At the front of each arm of a salon chair, two steel rails of the hidden frame end side by side in one upright plane. Both are open square tubes, 25 mm outside. From the centre of the lower one, the centre of the upper one is 33 mm outward and 86.5 mm up.

Design the piece that joins the two ends. It also has to shut both tubes, because liquid polyurethane foam is poured round the frame and must not run into them. It will be welded on.

Someone leaning on the arm puts up to 750 N straight down on the upper rail. Assume that all of it arrives at this end.

There are two to a chair, one for each arm, which makes 3,000 a year. One part number for both would be welcome.

One flat plate can do both jobs, so I laser-cut it from 4 mm S355 steel. Being flat, it has no hand and serves either arm.

Its outline is a slanting band that wraps both tube ends. It stands 2 mm beyond each 25 mm tube on the outer sides, which closes the opening and gives a fillet weld a ledge to lie on. The corners are rounded by 2 mm. Overall the plate is 62 mm wide and 115.5 mm high.

Between the rails the band is about 37 mm wide. The upper rail stands 33 mm further out, so 750 N bends the plate in its own plane with 25 N m. With a section modulus of 4 × 37² / 6 = 913 mm³, that is 27 MPa. Strength leaves a wide margin, and the tube ends decide the width.

CAD program (OpenSCAD, mm):

```openscad
// End plate.

$fn = 96;

BOARD_Z = 405;
BRACKET_H = 104;
SADDLE_T = 8;
PLATE_T = 10;
RAIL = 25;
LOWER_R = 274;
UPPER_R = 307;
UPPER_Z = 626;
END_T = 4;
CORNER_R = 2;
SADDLE_Z = BOARD_Z + BRACKET_H;
LOWER_Z = SADDLE_Z + SADDLE_T + PLATE_T + RAIL / 2;

out = UPPER_R - LOWER_R;
up = UPPER_Z - LOWER_Z;
r = RAIL / 2 + 2;

// ties the rails together and shuts their ends
module tie() {
    linear_extrude(END_T)
        offset(r = CORNER_R)
            offset(delta = -CORNER_R)
                polygon([
                    [-r, -r], [r, -r], [out + r, up - r],
                    [out + r, up + r], [out - r, up + r], [-r, r]
                ]);
}

tie();
```
